Covers the right rear wheel of an outdoor robot and carries its radio antenna. Datum: hull centre at ground level, x rearward, y to the right, z up, mm.
- Tyre: 395 diameter, 140 wide, centred at (325, 340, 197.5), on a rigid axle.
- Fixed to a flat steel hull wall at y = 252.5, which ends at x = 505, with its top there at z = 440.
- Antenna: 30 mm dome with an M12 stud 10 long, standing on top at (212, 320).
- The antenna's lead enters the wall at x = 203, z = 416, and must be sheltered from spray. A splash plate, 90 wide, will hang under the fender at x = 255.
- Stay within y = 450.
- Mud, stones and knocks; 200 a year.

I make it from one blank of 1 mm DC01, laser cut and folded into a sloping top with three skirts, then welded to the wall and painted with the hull, top and underside. Bare DC01 would rust in mud and spray, and paint put on before welding would burn off along the seam. The skirts stiffen the thin top, and the leading one shelters the antenna's lead from ahead.

The root runs 388 mm along the wall and the outer edge 174 mm, at y = 380. That covers 110 of the tyre's 140 mm; the outer 30 mm stays open, so some spray escapes there. The slanted ends leave more open: along the tyre's middle, at y = 340, the top reaches only from x = 205 to 446, which covers 241 of the tyre's 395 mm, so spray escapes ahead and behind too.

The outer skirt ends at z = 410, 15 mm over the tread. With a rigid axle that is enough to run clear, though thick mud can pack in. At the wall the skirts are 56 mm deep and reach below the lead's entry.

The top falls 11 mm outward to shed water. A 12.3 mm hole takes the antenna's stud, with 0.15 mm all round for the paint.

The model, in CadQuery, still leaves the tyre's outer 30 mm and its ends open:

```python
"""Rear right fender, painted with the hull after welding."""

import math
import cadquery as cq

FENDER_T = 1
HALF_W = 505 / 2
TAIL_X = 505
TAIL_TOP_Z = 440
GLAND_HOLE = 12.3
FENDER_ROOT_LOW_Z = 384
REAR_FENDER = dict(root=(117, TAIL_X), edge=(245, 419), y=380, root_z=TAIL_TOP_Z, edge_z=429, skirt_z=410)
ANTENNA_AT = (212, 320)
CORNER_GAP = 0.2


def fender_plane(x, y):
    """On top of a rear fender."""
    fall = (REAR_FENDER["root_z"] - REAR_FENDER["edge_z"]) / (REAR_FENDER["y"] - HALF_W)
    return cq.Plane((x, y, REAR_FENDER["root_z"] - fall * (y - HALF_W)), (1, 0, 0), (0, fall, 1))


def normal_of(face):
    return (face[1] - face[0]).cross(face[2] - face[1]).normalized()


def inward(face, i):
    """The way into the face, square to its edge i."""
    return normal_of(face).cross(face[(i + 1) % len(face)] - face[i]).normalized()


def set_back(face, setbacks):
    """The face's corners after each edge has moved inward by its setback."""
    flat = []
    for i, corner in enumerate(face):
        u, v = inward(face, (i - 1) % len(face)), inward(face, i)
        du, dv = setbacks[i - 1], setbacks[i]
        lean = u.dot(v)
        flat.append(corner + (u * (du - lean * dv) + v * (dv - lean * du)) * (1 / (1 - lean**2)))
    return flat


def sheet(flat, t):
    """A flat piece of sheet, given by its outward face."""
    return cq.Solid.extrudeLinear(cq.Wire.makePolygon(flat, close=True), [], normal_of(flat) * -t)


def fender(root, edge, y, root_z, edge_z, skirt_z):
    """A sloping top with three skirts, on the right wall, with bends of inner radius FENDER_T."""
    t = FENDER_T
    outline = [(root[1], HALF_W), (edge[1], y), (edge[0], y), (root[0], HALF_W)]
    top = [cq.Vector(*p, z) for p, z in zip(outline, (root_z, edge_z, edge_z, root_z))]
    low = [cq.Vector(*p, z) for p, z in zip(outline, (FENDER_ROOT_LOW_Z, skirt_z, skirt_z, FENDER_ROOT_LOW_Z))]

    # three skirts, then the wall that the fender stands on
    sides = [[top[(k + 1) % 4], top[k], low[k], low[(k + 1) % 4]] for k in range(4)]
    folds = [inward(top, k).getAngle(inward(sides[k], 0)) for k in range(4)]
    corners = [inward(sides[k - 1], 3).getAngle(inward(sides[k], 1)) for k in range(4)]

    top_setbacks = [2 * t / math.tan(angle / 2) for angle in folds[:3]] + [t / math.tan(folds[3])]
    corner_setbacks = [
        t / math.tan(corners[0]),
        t / math.tan(corners[1] / 2) + CORNER_GAP,
        t / math.tan(corners[2] / 2) + CORNER_GAP,
        t / math.tan(corners[3]),
    ]

    plate = set_back(top, top_setbacks)
    up = normal_of(plate)
    pieces = []
    for k in range(3):
        skirt = set_back(sides[k], [top_setbacks[k], corner_setbacks[k], 0, corner_setbacks[k + 1]])
        pieces.append(sheet(skirt, t))

        a, b = plate[k], plate[k + 1]
        c, d = skirt[:2]
        along = (b - a).normalized()
        first, last = t * (k > 0), t * (k < 2)  # corner reliefs
        p = a + along * max(first, (d - a).dot(along))
        q = a + along * min((b - a).Length - last, (c - a).dot(along))
        section = cq.Wire.makePolygon([p, q, q - up * t, p - up * t], close=True)
        axis = p - up * (2 * t)
        pieces.append(cq.Solid.revolve(section, [], 180 - math.degrees(folds[k]), axis, axis + along))

    return cq.Workplane(obj=sheet(plate, t).fuse(*pieces).clean())


antenna_hole = cq.Workplane(fender_plane(*ANTENNA_AT)).circle(GLAND_HOLE / 2).extrude(2 * FENDER_T, both=True)

result = fender(**REAR_FENDER).cut(antenna_hole)
```
